This deck joins all the pieces of a 26 g solar toy car; 200,000 are needed a year, from moulds without side cores. Take the centre of its underside as datum, x along the car. Bearing brackets are screwed below with 2 mm tapping screws at x = ±22.5 and ±27.5, y = ±16.25; their uprights carry the car at y = ±19.3, with the axles 6.5 mm below the datum. The motor lies on top at x = -17.5, its seat 9 mm above the axles and its front flush with the deck's edge at y = -18.5. Its clamp is screwed at (-27.5, -12.5) and (-7.5, -7.5). A solar panel on a 29 × 23 mm pad, centred at (9.5, 0), may be pressed with 40 N. Spare holes at 5 mm pitch are wanted, and little mass.

The motor's seat and the axles fix the thickness: 9 - 6.5 = 2.5 mm. I mould the deck in ABS, which takes self-cut threads. Holes of 1.65 mm give the 2 mm screws their pilot through the full thickness.

The plate is 60 × 37 mm, with 12 columns and 8 rows of holes; the outer rows stand 3.75 mm from their neighbours. Four windows take out about 1.2 g and leave 72 holes. Between the long windows a 10 mm spine carries the pad.

The long windows end at x = 19, so the end strip beyond them is 11 mm wide, or 7.7 mm less its two holes. With the pad pressed at its outer end, about 20 N passes along the strip to each bracket: at the first holes clear of the spine, 20 × 11.8 mm over 8.0 mm³ is 29 MPa, below ABS's yield of about 40 MPa. Windows that ran on to x = 24.5 would save 0.2 g, but leave a strip of 5.5 mm, or 3.85 mm at a hole: 20 × 11.8 mm over 4.0 mm³ is 59 MPa, and the deck would not bear its 40 N there.

Edges and windows have 1° of draft and release upward. The upper outside edge is rounded 0.3 mm for the hand.

CAD program (CadQuery, mm):

```python
"""Chassis plate."""

import cadquery as cq

DRAFT = 1  # degrees, on moulded walls
PLATE_L, PLATE_W, PLATE_T, PLATE_CORNER, PLATE_ROUND = 60, 37, 2.5, 0.6, 0.3
GRID, COLUMN_COUNT, INNER_ROW_COUNT = 5, 12, 6
EDGE_ROW = 16.25
GRID_HOLE_D = 1.65  # pilot for the 2 mm tapping screws
WINDOW_INNER_Y, WINDOW_CORNER = 5, 0.6
WINDOWS = [(-5, 19, 13.5), (-25, -15, 10.5)]  # from x, to x, outer y; the strip beyond x = 19 bears a press on the panel's end
COLUMNS = [(i - (COLUMN_COUNT - 1) / 2) * GRID for i in range(COLUMN_COUNT)]
ROWS = [-EDGE_ROW, *((i - (INNER_ROW_COUNT - 1) / 2) * GRID for i in range(INNER_ROW_COUNT)), EDGE_ROW]


def grid_holes():
    """The grid's points that no window takes."""
    return [(x, y) for x in COLUMNS for y in ROWS
            if not any(x0 < x < x1 and WINDOW_INNER_Y < abs(y) < y1 for x0, x1, y1 in WINDOWS)]


outline = cq.Sketch().rect(PLATE_L, PLATE_W).vertices().fillet(PLATE_CORNER)
plate = (
    cq.Workplane("XY")
    .placeSketch(outline)
    .extrude(PLATE_T, taper=DRAFT)
    .faces(">Z")
    .edges()
    .fillet(PLATE_ROUND)
)

for x0, x1, y1 in WINDOWS:
    window = (
        cq.Sketch()
        .push([((x0 + x1) / 2, side * (WINDOW_INNER_Y + y1) / 2) for side in (-1, 1)])
        .rect(x1 - x0, y1 - WINDOW_INNER_Y)
        .reset()
        .vertices()
        .fillet(WINDOW_CORNER)
    )
    # the windows narrow downwards from the top face
    cutter = (
        cq.Workplane("XY")
        .placeSketch(window)
        .extrude(PLATE_T, taper=DRAFT)
        .mirror("XY")
        .translate((0, 0, PLATE_T))
    )
    plate = plate.cut(cutter)

plate = (
    plate.faces(">Z")
    .workplane(origin=(0, 0, 0))
    .pushPoints(grid_holes())
    .hole(GRID_HOLE_D)
)

result = plate
```
